Half the length of a 30 mm square gear rack is carried by this piece on the side of a gantry's guide beam. Heights count from the beam's rail seat: the beam's side is flat from 25 to 105 mm, the rack's screws (eight M8 at 155 mm pitch) lie at 51.1 mm, and its back at 62.6 mm. The rack's mounting face must stand 10 mm out from the beam, and the end of the pinion below passes 13 mm out. The pinion drives with up to 5.6 kN and pushes the rack upward with 2.0 kN; the rack is shifted lengthwise by up to 3 mm at setting. The beam itself may be bowed by several millimetres. Yearly need: 120.

A bowed beam can't locate a rack, so the pad is welded on first and its working faces are milled afterwards, from the rail's seat. That ties the tooth backlash to the rail on which the pinion travels.

It is an S235 flat bar, 1240 mm long for eight screw pitches and 50 mm high, which fits the beam's flat. The seat is 10 mm thick and leaves the pinion 3 mm of air. Those 10 mm are a mean: milled straight on a bowed beam, the seat comes out thinner in some places and thicker in others. So the bar is welded on 20 mm thick, which leaves 20 - 13 = 7 mm over the finished ledge for the bow and the cut. The M8 holes are drilled and tapped after milling, through the seat and on through the beam's wall, so that no screw bottoms where the seat is thin.

The pinion pushes the rack up, and screws in slots would hold that by friction only. So a ledge stands 3 mm proud above the rack's back. Even if just 50 mm of it bears, the pressure is 2040/(3 x 50) = 14 MPa. Being straight, it also guides the rack while it is shifted.

The part in FreeCAD (millimetres):

```python
"""Rack pad, drawn as milled. x = 0 is the beam's side; z = 0 is the pad's mid-height, 60 above the rail's seat. Its seat and the ledge over the rack's back are milled after welding, true to the rail's seat: they set the backlash and hold the rack straight."""

import FreeCAD as App
import Part
from FreeCAD import Vector

LEFT = Vector(-1, 0, 0)
HEIGHT = 1430
TUBE = 100
HANGER_T = 18
SHIM_T = 2
GUIDE_TOP = HEIGHT - TUBE - SHIM_T - HANGER_T
GUIDE_BOTTOM = GUIDE_TOP - TUBE
RAIL_PAD_T = 15
RAIL_TOP = GUIDE_BOTTOM - RAIL_PAD_T
BLOCK_H = 42
MODULE = 3
TEETH = 20
PITCH_R = MODULE * TEETH / 2
RACK_SIZE = 30
RACK_HOLE_DROP = 11.5
RACK_PITCH = 155
RACK_HOLES = 16
RACK_HOLE_YS = [(k - (RACK_HOLES - 1) / 2) * RACK_PITCH for k in range(RACK_HOLES)]
RACK_PAD_L, RACK_PAD_H, RACK_PAD_T, RACK_PAD_Z, RACK_LEDGE = RACK_HOLES * RACK_PITCH / 2, 50, 10, 1255, 3
RACK_PAD_YS = [y + RACK_PAD_L / 2 for y in RACK_HOLE_YS if y < 0]
PILLOW_H = 47.6
DECK_Z = RAIL_TOP - BLOCK_H
SHAFT_Z = DECK_Z + PILLOW_H
RACK_Z = SHAFT_Z + PITCH_R  # pitch line
RACK_HOLE_Z = RACK_SIZE - MODULE - RACK_HOLE_DROP  # above the pitch line


def pegs(d, length, places, way):
    """Round stubs that start at each place and run along way."""
    return [Part.makeCylinder(d / 2, length, Vector(*place), way) for place in places]


def block(xs, ys, zs):
    return Part.makeBox(xs[1] - xs[0], ys[1] - ys[0], zs[1] - zs[0], Vector(xs[0], ys[0], zs[0]))


def about(size):
    return -size / 2, size / 2


pad = block((0, RACK_PAD_T), about(RACK_PAD_L), about(RACK_PAD_H))
ledge = block((RACK_PAD_T, RACK_PAD_T + RACK_LEDGE), about(RACK_PAD_L), (RACK_Z + RACK_SIZE - MODULE - RACK_PAD_Z, RACK_PAD_H / 2))
pad = pad.fuse(ledge).removeSplitter()
pad = pad.cut(pegs(8, RACK_PAD_T, [(RACK_PAD_T, y, RACK_Z + RACK_HOLE_Z - RACK_PAD_Z) for y in RACK_PAD_YS], LEFT))

result = pad
Part.show(result)
```
